- Links shoulder and elbow of a palletizing robot; 300 a year.
- Datum: shoulder axis and the robot's mid-plane; x toward the elbow, y rearward, z outward.
- Shoulder reducer: face z = 84, pilot 150 × 4, twelve M12 on a 120 circle.
- Elbow reducer at x = 750: face z = 88, pilot 130 × 4, eight M12 on 110. Outside it, a shaft flange 84 × 14 ends at z = 132, with six M8 on 64.
- Parts that turn round the reducers need 120 mm radius at the shoulder, and 129 there below z = 43; 97 at the elbow.
- Stops: two M8 studs, 23 mm apart along x about x = -147, at y = 13, z = 62; a turret stud strikes the rear side at x = 178, z = 82. A 25 mm dowel sits 85 mm short of the elbow axis.
- A rod passes behind the shoulder, nearest at y = 88, z = 107 to 129.
- A ridge on the turret, up to z = 80, comes under the arm's rear edge as the arm leans back; at the stop it reaches in to about x = 113, y = 44.
- A 23 mm cable bundle enters outside at x = 300 and leaves rearward at x = 460.
- Peak torque 2695 N m; stiffness governs.

Stiffness with an inside route for cables suggests a closed hollow beam, and 300 a year suits a sand pattern. Ductile iron is stiff and takes the stops' blows.

The beam tapers from a 108 mm hub radius to 85, with a waist about 136 mm wide, 8 mm walls and 13 mm outer edges. Even the full 2695 N m at the waist gives only about 30 MPa of bending. Between the joints its inner side bows in to z = 47, which deepens the section where no reducer is in the way.

One core makes the hollow. It is held through three windows and two arched collars on the inner side, so the outer side has no core openings. The rear of the shoulder hub is cut flat at y = 85 for the rod. A cast dog behind the hub carries the two studs, and the wall is thickened where the turret's stud strikes. The cable outlet is tilted 20° away from the rod. Both reducer seats are milled in one set-up, which keeps the axes parallel.

The part in CadQuery (millimetres):

```python
"""Upper arm."""

import math
import cadquery as cq

ARM_LENGTH = 750  # upper arm, forearm and both rods
DRAFT, STOCK, LEAD_IN = 1.5, 3, 0.5
PITCH = {3: 0.5, 4: 0.7, 5: 0.8, 6: 1, 8: 1.25, 10: 1.5, 12: 1.75}
COUNTERBORE = {4: 8, 5: 10, 6: 11, 8: 15, 10: 18, 12: 20}
DRILL_POINT = 140
DOWEL = 8
DOWEL_DEPTH = 10
NOTCH, NOTCH_DEPTH = 6, 5  # the blade of a gauge enters both notches of an axis when that stands at zero
EARTH_SCREW = 5
EARTH_SPOT = (16, 1)
J2_HUB = 84
J2_CARRIER = 150
J2_CASE = 240
J3_FLANGE = 60
J3_HUB = 88
J3_CARRIER = 130
SPIGOT = 4  # a carrier's depth in its hub
CRUSH_THREAD = (8, 8)
DOG_IN, DOG_OUT, DOG_FACE, DOG_BACKS, DOG_NEAR = 124, 170, 14, (-32, -10), 46
DOG_STUDS, DOG_STUD_LEVEL, DOG_WEB = 23, 62, (106, 122)  # the studs' spacing; the web's far level at its tip and at the hub
FLANK_STUD_AT, FLANK_STUD_LEVEL, FLANK_PAD = 178, 82, (56, 22)  # the pad thickens the arm's wall there
J3_DOG, J3_DOG_LENGTH, J3_DOG_OUT, J3_DOG_GRIP = 25, 55, 85, 0.03
ARM_HUBS, ARM_WAIST = (108, 85), 2480  # radii
ARM_FLAT = 85  # behind the shoulder, where the rear rod stays clear to 91 degrees of lean
ARM_NEAR, ARM_NEAR_ENDS, ARM_PARTING, ARM_FAR, ARM_PADS = 47, 72, 98, 129, 132
ARM_EDGE = 13
ARM_WALL, CARRIER_HOLE = 8, 14.5  # ISO 273 coarse for M12
ARM_WINDOWS, WINDOW_LENGTH = [(240, 88), (385, 76), (530, 68)], 68  # place, width
ARM_RECESSES = (133, 102)  # radii
COLLARS, COLLAR_FACE = [(154, 15), (124, 12)], 38  # radius, half angle
ARM_POCKET, ARM_POCKET_FLOOR, COVER = 150, 112, (180, 2)
HARNESS_IN, HARNESS_OUT, HARNESS_LEVEL = 300, 460, 78
HARNESS_TILT, HARNESS_BOSS = 20, (46, 9)  # the outlet points away from the rear rod and its pin; its boss' width and height
LARGE_GLAND = 32
ARM_CLIP = (108, -20)
ARM_EARTH = (126, 28)
J3_NOTCH, ELBOW_PORT_LEVEL = 170, 106  # degrees round the elbow
STUB_FLANGE = (84, 14)


def polar(radius, angle):
    return radius * math.cos(math.radians(angle)), radius * math.sin(math.radians(angle))


def ring(circle, count, first=0.0):
    return [polar(circle / 2, first + 360 * k / count) for k in range(count)]


def pos(x, y=0, z=0):
    return cq.Location((x, y, z))


def rot_x(angle):
    return cq.Location((0, 0, 0), (1, 0, 0), angle)


def rot_z(angle):
    return cq.Location((0, 0, 0), (0, 0, 1), angle)


HERE, OVER = pos(0), rot_x(180)
TIP = pos(ARM_LENGTH)


def turned(*points):
    """A solid about Z through (diameter, z) points."""
    half = [(d / 2, z) for d, z in points]
    return cq.Workplane("XZ").polyline(half).close().revolve(360, (0, 0, 0), (0, 1, 0))


def placed(tool, mouths):
    return [tool.val().moved(mouth) for mouth in mouths]


def facing(mouth, d):
    """A flat face cut over a circle; the mouth's Z points out of the metal."""
    return placed(cq.Workplane().circle(d / 2).extrude(4 * STOCK), [mouth])


def seat(mouth, d, depth, lead=LEAD_IN):
    """A bored recess with a lead-in."""
    rim = [(d, -lead), (d + 2 * lead, 0), (d + 2 * lead, 0.5)] if lead else [(d, 0.5)]
    return placed(turned((0, -depth), (d, -depth), *rim, (0, 0.5)), [mouth])


def holes(mouths, d, depth, kind="through", sink=(0, 0), fine=0):
    """A pattern of holes. kind: through, blind, tap or ream; sink: a counterbore's diameter and depth."""
    wide, sunk = sink
    rim = [(d, -sunk), (wide, -sunk), (wide, 1), (0, 1)] if wide else [(d, 1), (0, 1)]
    if kind == "through":
        return placed(turned((0, -depth - 1), (d, -depth - 1), *rim), mouths)
    drill, deep = d, depth
    if kind == "tap":
        pitch = fine or PITCH[d]
        drill, deep = round(d - pitch + 0.01, 1), depth + 3 * pitch
    elif kind == "ream":
        drill, deep = round(d, 1) - (0.3 if d < 13 else 0.5), depth + 2
    point = [(0, -deep - drill / 2 / math.tan(math.radians(DRILL_POINT / 2))), (drill, -deep)]
    step = [(drill, -depth), (d, -depth)] if drill < d else []
    return placed(turned(*point, *step, *rim), mouths)


def up(z, frame=HERE):
    return frame * pos(0, 0, z)


def down(z, frame=HERE):
    return frame * pos(0, 0, z) * OVER


def ups(z, places, frame=HERE):
    return [up(z, frame * pos(*p)) for p in places]


def downs(z, places, frame=HERE):
    return [down(z, frame * pos(*p)) for p in places]


def notch(level, angle, start, end, frame=HERE):
    """Half of a zero mark, between two radii."""
    slot = cq.Workplane(origin=(0, 0, -NOTCH_DEPTH)).slot2D(end - start, NOTCH).extrude(NOTCH_DEPTH + 2 * STOCK)
    return placed(slot, [down(level, frame * rot_z(angle) * pos((start + end) / 2))])


def dowel_hole(mouths):
    return holes(mouths, DOWEL, DOWEL_DEPTH, "ream")


def waist_centre(first, second, waist):
    """Of the hollow arc that touches two hubs a link's length apart."""
    along = (ARM_LENGTH**2 + (waist + first) ** 2 - (waist + second) ** 2) / (2 * ARM_LENGTH)
    return along, math.sqrt((waist + first) ** 2 - along**2)


def drafted_face(level):
    """On a face of the upper arm that looks along +Y, at a level on the near side of the parting."""
    return pos(0, (level - ARM_PARTING) * math.tan(math.radians(DRAFT)), level) * rot_x(-90 - DRAFT)


def rear_flank(along, level):
    centre = waist_centre(*ARM_HUBS, ARM_WAIST)
    angle = math.degrees(math.asin((along - centre[0]) / ARM_WAIST))
    return pos(*centre) * rot_z(angle) * pos(0, -ARM_WAIST) * drafted_face(level)


J2_CARRIER_CIRCLE = 120
J3_CARRIER_CIRCLE = 110
J2_CARRIER_SCREWS = ring(J2_CARRIER_CIRCLE, 12, 15)
COVER_SCREWS = ring(166, 4, 45)
J3_CARRIER_SCREWS = ring(J3_CARRIER_CIRCLE, 8, 22.5)
STUB_SCREWS = ring(64, 6)
J2_CARRIER_DOWEL = ring(J2_CARRIER_CIRCLE, 1)
J3_CARRIER_DOWEL = ring(J3_CARRIER_CIRCLE, 1)
DOG_SEAT = pos(-(DOG_IN + DOG_OUT) / 2, DOG_FACE) * drafted_face(DOG_STUD_LEVEL)
HARNESS_OUTLET = up(HARNESS_BOSS[1], rear_flank(HARNESS_OUT, HARNESS_LEVEL)) * rot_x(DRAFT - HARNESS_TILT)
ELBOW_DRAIN = TIP * pos(0, ARM_HUBS[1], ELBOW_PORT_LEVEL) * rot_x(-90)  # for a taper plug M10x1
ARM_CUTS = {
    "cover face": facing(up(ARM_PADS), 200),
    "crank face": facing(up(ARM_PADS, TIP), 150),
    "screw pocket": seat(up(ARM_PADS), ARM_POCKET, ARM_PADS - ARM_POCKET_FLOOR, 0),
    "stub pilot": seat(up(ARM_PADS, TIP), *STUB_FLANGE),
    "J2 carrier screws": holes(ups(ARM_POCKET_FLOOR, J2_CARRIER_SCREWS), CARRIER_HOLE, ARM_POCKET_FLOOR - J2_HUB),
    "J3 carrier screws": holes(ups(ARM_PADS, J3_CARRIER_SCREWS, TIP), CARRIER_HOLE, ARM_PADS - J3_HUB, sink=(COUNTERBORE[12], 14)),
    "cover screws": holes(ups(ARM_PADS, COVER_SCREWS), 5, 10, "tap"),
    "stub screws": holes(ups(ARM_PADS - STUB_FLANGE[1], STUB_SCREWS, TIP), 8, 17, "tap"),
    "hub port": holes([up(ARM_POCKET_FLOOR)], 10, 11, "tap", (15, 1), 1),
    "hub passage": holes([up(ARM_POCKET_FLOOR)], 7, ARM_POCKET_FLOOR - J2_HUB + 1, "blind"),
    "clip screw": holes(ups(ARM_FAR, [ARM_CLIP]), 6, 14, "tap", (16, 1)),
    "harness in": holes([pos(HARNESS_IN, 0, ARM_FAR)], LARGE_GLAND, ARM_WALL),
    "harness out": holes([HARNESS_OUTLET], LARGE_GLAND, ARM_WALL + 2 * HARNESS_BOSS[1]),
    "earth screw": holes(ups(ARM_FAR, [ARM_EARTH]), EARTH_SCREW, 10, "tap", EARTH_SPOT),
    "shoulder face": facing(down(J2_HUB), J2_CASE + 3),
    "elbow face": facing(down(J3_HUB, TIP), 2 * ARM_RECESSES[1] - 5),
    "J2 carrier pilot": seat(down(J2_HUB), J2_CARRIER, SPIGOT),
    "J3 carrier pilot": seat(down(J3_HUB, TIP), J3_CARRIER, SPIGOT),
    "J2 carrier dowel": dowel_hole(downs(J2_HUB + SPIGOT, J2_CARRIER_DOWEL)),
    "J3 carrier dowel": dowel_hole(downs(J3_HUB + SPIGOT, J3_CARRIER_DOWEL, TIP)),
    "J2 zero notch": notch(COLLAR_FACE, 0, ARM_RECESSES[0] - 8, COLLARS[0][0]),
    "J3 zero notch": notch(COLLAR_FACE, J3_NOTCH, ARM_RECESSES[1] - 8, COLLARS[1][0], TIP),
    "crush studs": holes(ups(0, ring(DOG_STUDS, 2), DOG_SEAT), CRUSH_THREAD[0], CRUSH_THREAD[1] + 2, "tap"),
    "J3 stop dog": holes(downs(J3_HUB, [(-J3_DOG_OUT, 0)], TIP), J3_DOG - J3_DOG_GRIP, J3_FLANGE + 2 + J3_DOG_LENGTH - J3_HUB, "ream"),
    "elbow well": holes([down(J3_HUB + SPIGOT, TIP)], 7, ELBOW_PORT_LEVEL - J3_HUB - SPIGOT, "blind"),
    "elbow port": holes([ELBOW_DRAIN], 10, 12, "tap", fine=1),
    "elbow passage": holes([ELBOW_DRAIN], 9, ARM_HUBS[1] + 5, "blind"),
}


def outline(points, corner):
    wire = cq.Wire.makePolygon([cq.Vector(x, y, 0) for x, y in points], close=True)
    return cq.Sketch().face(wire).vertices().fillet(corner).reset()


def tile(width, height, corner, at=(0, 0)):
    return cq.Sketch().push([at]).rect(width, height).reset().vertices().fillet(corner).reset()


def leaning(sketch, start, end, draft=DRAFT):
    """The sketch at level start, drawn in by the draft toward level end."""
    [face] = sketch
    normal = face.normalAt()
    body = cq.Solid.extrudeLinear(face, normal * abs(end - start), taper=draft)
    if normal.z * (end - start) < 0:
        body = body.mirror("XY")
    return cq.Workplane(obj=body).translate((0, 0, start))


def drafted(sketch, low, parting, high):
    """A cast body that is widest at the parting."""
    return leaning(sketch, parting, high).union(leaning(sketch, parting, low))


def spread(d, height):
    """A diameter as the draft widens it over a height."""
    return d + 2 * height * math.tan(math.radians(DRAFT))


def hollow(d, floor, mouth, corner=4):
    """A cast pocket or boss, d across at its closed end."""
    body = turned((0, floor), (d, floor), (spread(d, abs(mouth - floor)), mouth), (0, mouth))
    return body.edges(">Z" if floor > mouth else "<Z").fillet(corner)


def blend(body, shape, radius, low, high):
    """Adds a shape to the casting, and rounds the roots where the two meet, between two levels."""
    box = shape.val().BoundingBox()
    roots = cq.selectors.BoxSelector(
        (box.xmin - 1, box.ymin - 1, low), (box.xmax + 1, box.ymax + 1, high), boundingbox=True
    )
    return body.union(shape).edges(roots).fillet(radius)


def link_outline(first, second, waist):
    """Two hubs a link's length apart, joined by hollow arcs of the radius waist."""
    along, across = waist_centre(first, second, waist)
    angles = [math.degrees(math.atan2(across, along - x)) for x in (0, ARM_LENGTH)]
    (ax, ay), (bx, by) = polar(first, angles[0]), polar(second, angles[1])
    wire = (
        cq.Workplane()
        .moveTo(ax, ay)
        .threePointArc((-first, 0), (ax, -ay))
        .threePointArc((along, waist - across), (ARM_LENGTH + bx, -by))
        .threePointArc((ARM_LENGTH + second, 0), (ARM_LENGTH + bx, by))
        .threePointArc((along, across - waist), (ax, ay))
        .close()
    )
    return cq.Sketch().face(wire.val())


def arc_slot(radius, middle, half, width, start, end):
    """A round-ended arc about Z, width across at level start and drawn in by the draft toward level end."""
    wide, slim = width / 2, spread(width, -abs(end - start)) / 2
    band = (
        cq.Workplane("XZ")
        .polyline([(radius - wide, start), (radius + wide, start), (radius + slim, end), (radius - slim, end)])
        .close()
        .revolve(2 * half, (0, 0, 0), (0, 1, 0))
        .rotate((0, 0, 0), (0, 0, 1), middle - half)
    )
    cap = (
        cq.Workplane("XZ", origin=(radius, 0, 0))
        .polyline([(-wide, start), (wide, start), (slim, end), (-slim, end)][1:3] + [(0, end), (0, start)])
        .close()
        .revolve(180, (0, 0, 0), (0, 1, 0))
    )
    return band.union(cap.rotate((0, 0, 0), (0, 0, 1), middle + half)).union(
        cap.mirror("XZ").rotate((0, 0, 0), (0, 0, 1), middle - half)
    )


def arm_outline(inset):
    flat = ARM_FLAT - inset
    return (
        link_outline(ARM_HUBS[0] - inset, ARM_HUBS[1] - inset, ARM_WAIST + inset)
        .push([(0, flat + 50)])
        .rect(ARM_LENGTH, 100, mode="s")
        .reset()
        .vertices(">Y")
        .fillet(40 - inset)
        .reset()
    )


def ridge_relief(wall):
    """Where the turret's ridge passes under the arm as that leans back."""
    shape = outline([(102, 4), (180, 112), (60, 112), (60, 4)], 4)
    if wall:
        [face] = shape
        shape = cq.Sketch().face(face.outerWire().offset2D(wall, "arc")[0])
    return leaning(shape, COLLAR_FACE - 2, J2_HUB + wall)


def stop_dog():
    """It hangs from a web behind the hub."""
    tip = [(-DOG_OUT, DOG_FACE), (-DOG_OUT, DOG_BACKS[1])]
    dog = outline([*tip, (-DOG_IN, DOG_BACKS[0]), (-DOG_IN, DOG_FACE)], 3)
    web = outline([*tip, (-DOG_IN, DOG_BACKS[0]), (-90, DOG_BACKS[0] - 12), (-60, 74), (-DOG_OUT + 24, DOG_FACE + 28)], 3)
    return (
        drafted(dog, DOG_NEAR, ARM_PARTING, ARM_PARTING + 1)
        .union(drafted(web, J2_HUB + 2, ARM_PARTING, DOG_WEB[1]))
        .intersect(turned((0, 0), (2 * DOG_OUT + 8, 0), (2 * DOG_OUT + 8, DOG_WEB[0]), (2 * ARM_HUBS[0], DOG_WEB[1] + 2), (0, ARM_FAR)))
    )


def outlet_boss():
    """A wedge on the rear flank, whose face is square to the harness' outlet."""
    flank_y = rear_flank(HARNESS_OUT, HARNESS_LEVEL).toTuple()[0][1]
    _, crest_y, crest_z = HARNESS_OUTLET.toTuple()[0]
    slope = math.tan(math.radians(HARNESS_TILT))
    low, root = HARNESS_LEVEL - HARNESS_BOSS[0] / 2, flank_y - 6
    face = [(crest_y + (level - crest_z) * slope, level) for level in (low, ARM_PARTING)]
    return (
        cq.Workplane("YZ")
        .polyline([(root, low), *face, (root, ARM_FAR - ARM_EDGE)])
        .close()
        .extrude(ARM_LENGTH)
        .intersect(drafted(tile(HARNESS_BOSS[0] + 4, 60, 1, (HARNESS_OUT, flank_y)), low - 1, ARM_PARTING, ARM_FAR))
    )


def arm_shape(inset):
    """The waisted beam, bowed toward the forearm's side."""
    near, ends = ARM_NEAR + inset, ARM_NEAR_ENDS + inset
    bow = (
        cq.Workplane("XZ", origin=(0, 150, 0))
        .spline([(-130, ends), (40, ends - 3), (235, near + 4), (375, near), (520, near + 4), (720, ends - 3), (860, ends)])
        .lineTo(860, 0)
        .lineTo(-130, 0)
        .close()
        .extrude(300)
    )
    return (
        drafted(arm_outline(inset), near - 5, ARM_PARTING, ARM_FAR - inset)
        .cut(bow)
        .faces("<Z or >Z")
        .edges()
        .fillet(ARM_EDGE - inset)
    )


def cover_disc(rim):
    return (
        cq.Sketch()
        .circle(COVER[0] / 2 + rim)
        .push([(0, ARM_FLAT + rim + 8)])
        .rect(COVER[0], 20, mode="s")
        .reset()
        .vertices(">Y")
        .fillet(20)
        .reset()
    )


def collars(wall, start, end):
    return [
        arc_slot(radius, middle, half, 28 + 2 * wall, start, end).translate((x, 0, 0))
        for x, middle, (radius, half) in zip((0, ARM_LENGTH), (0, 180), COLLARS)
    ]


def upper_arm_body():
    arm = arm_shape(0)
    for shape in collars(10, ARM_NEAR_ENDS + 4, COLLAR_FACE):
        arm = blend(arm, shape, 4, COLLAR_FACE + 1, ARM_NEAR_ENDS + 4)
    arm = arm.edges("<Z").fillet(2)
    for x, radius, face in zip((0, ARM_LENGTH), ARM_RECESSES, (J2_HUB, J3_HUB)):
        arm = arm.cut(hollow(2 * radius - 2, face - STOCK, COLLAR_FACE - 2, 2).translate((x, 0, 0)))
    arm = arm.cut(ridge_relief(0))
    crank_pad = hollow(134, ARM_PADS + STOCK, ARM_FAR - 1, 1).translate((ARM_LENGTH, 0, 0))
    arm = blend(arm, crank_pad, 2.5, ARM_FAR - 0.5, ARM_FAR + 0.5)
    return (
        arm.union(leaning(cover_disc(1), ARM_FAR - ARM_EDGE, ARM_PADS + STOCK))
        .union(stop_dog())
        .union(outlet_boss())
        .cut(hollow(ARM_POCKET - 2 * STOCK - 2, ARM_POCKET_FLOOR + STOCK, ARM_PADS + STOCK + 1))
    )


def upper_arm_core():
    """The hollow, whose prints stand in the three windows and the two collars."""
    core = arm_shape(ARM_WALL)
    for x, radius in zip((0, ARM_LENGTH), ARM_RECESSES):
        core = core.cut(cq.Workplane(origin=(x, 0, 0)).circle(radius + 6).extrude(ARM_FAR))
    core = core.cut(ridge_relief(ARM_WALL))
    pad_x, pad_y, _ = rear_flank(FLANK_STUD_AT, FLANK_STUD_LEVEL).toTuple()[0]
    pad = tile(2 * FLANK_PAD[0], 2 * FLANK_PAD[1], 16, (pad_x - FLANK_PAD[0] / 2, pad_y))
    core = core.cut(cq.Workplane().placeSketch(pad).extrude(ARM_FAR))
    for at, width in ARM_WINDOWS:
        core = core.union(leaning(tile(WINDOW_LENGTH + 1, width + 1, 16, (at, 0)), ARM_NEAR_ENDS, 10))
    for shape in collars(0, ARM_NEAR_ENDS + 12, 10):
        core = core.union(shape)
    return core


arm = upper_arm_body().cut(upper_arm_core())
tools = [tool for cut in ARM_CUTS.values() for tool in cut]

result = cq.Workplane(obj=arm.val().cut(*tools).clean())
```
